Battery blocks of about 7 kg slide into an underwater vehicle's hull through an anodised sealing bore of 79 mm radius, which must not be scratched. Each block ends in two round aluminium plates, 77 mm in radius and 3 mm thick, and four shoes on each plate, at 60° and 150° either side of the top, have to keep metal off metal. That makes 960 shoes a year, in a dry compartment.

With 2 mm between plate and bore, a shoe can only be a thin curved pad. Nylon slides on hard anodising without marking it, and powder printing in PA12 gives hundreds of small curved pieces without a mould.

The pad is 1.7 mm thick on the plate's rim, up to 78.7 mm radius, which leaves 0.3 mm to the bore. It spans 18°, or 25 mm. A 1.5 mm leg turns down the plate's outer face to 73 mm radius. It locates the pad for gluing and, where it leads, takes the push when the shoe meets an edge, and a 1 mm chamfer on that side helps it ride up. It leads on a block's front plate going in and on its rear plate coming out. On the other plate the pad meets the edge with a 0.5 mm chamfer, and only the glue holds it: a push of 100 N on one shoe puts 1.4 MPa on the 24 × 3 mm under the pad, so shoe and plate are roughened and bonded with epoxy.

The lower two shoes of a plate share half the block's 69 N at 30° from the vertical, about 20 N each. On 25 × 3 mm of flat that is 0.27 MPa.

The part in FreeCAD (millimetres):

```python
"""Block glide."""

import FreeCAD as App
import Part
from FreeCAD import Vector

LEAD = 0.5  # chamfer on the pad's edge away from the leg
PLATE_R = 77
GLIDE_R = 78.7
GLIDE_T = 1.5
GLIDE_LEG_R = 73
GLIDE_ARC = 18
BLOCK_PLATE_T = 3

plate_t = BLOCK_PLATE_T

# Half section of a turned piece, from (x, r) corners.
outline = [
    (0, GLIDE_LEG_R),
    (0, PLATE_R),
    (-plate_t, PLATE_R),
    (-plate_t, GLIDE_R - LEAD),
    (-plate_t + LEAD, GLIDE_R),
    (GLIDE_T - 1, GLIDE_R),
    (GLIDE_T, GLIDE_R - 1),
    (GLIDE_T, GLIDE_LEG_R),
]
points = [Vector(x, r, 0) for x, r in outline]
section = Part.Face(Part.makePolygon(points + points[:1]))
section.rotate(Vector(0, 0, 0), Vector(1, 0, 0), 90 - GLIDE_ARC / 2)

shoe = section.revolve(Vector(0, 0, 0), Vector(1, 0, 0), GLIDE_ARC)

result = shoe
Part.show(result)
```
